A linear module is sealed by thin polyurethane strips that travel with its carriage. This part holds one end of a strip down on the carriage.

- The strip is 1 mm thick and lies on a step 20 mm long at the end of a rib. The ribs are 16, 11 or 10 mm wide on three module sizes; one part should serve all.
- The step has two M3 threads on the rib's middle line, 4.5 and 13.5 mm from the rib's end.
- The strip has slots there, 5.4 x 3.4 mm, long side along the strip, to take up slack.
- On the tightest module a plate passes 3 mm above the strip. Everything must stay under it.
- The load is only the strip's drag.
- Indoors, dusty, wiped down; no coating that could flake into the guides.
- 3,600 a year.

The slots are the reason for a clamp at all. With the screw at one end of its slot, the far end lies 3.7 mm from the screw's middle, beyond the 2.85 mm radius of an M3 button head. A small plate bridges both slots and spreads the grip.

I make it 18 x 10 mm, which fits the 20 mm step and the narrowest rib, so one part serves all three sizes. Two 3.4 mm holes sit 9 mm apart, 4.5 mm from each end.

Height is the tight dimension. A button head is 1.65 mm high, so with 0.91 mm sheet the stack is 2.56 mm and clears the plate by 0.44 mm. Stainless 304 is stiff enough at that thickness and needs no coating. The flat outline is laser-cut with 1 mm corners, then tumbled, so that no burr cuts the strip.

The part in build123d (millimetres):

```python
"""Strip clamp."""

from collections import namedtuple
from functools import cache
from build123d import *

Screw = namedtuple("Screw", "d length")
CLEAR = {3: 3.4, 4: 4.5, 5: 5.5, 6: 6.6, 8: 9}  # ISO 273, medium
STRIP_CLAMP = (18, 10, 0.91)
STRIP_HOLES = 9
STRIP_SCREW = Screw(3, 8)


@cache
def make_strip_clamp():
    length, width, thick = STRIP_CLAMP
    with BuildPart() as clamp:
        with BuildSketch():
            RectangleRounded(length, width, 1)
            with GridLocations(STRIP_HOLES, 0, 2, 1):
                Circle(CLEAR[STRIP_SCREW.d] / 2, mode=Mode.SUBTRACT)
        extrude(amount=thick)
    return clamp.part


result = make_strip_clamp()
```
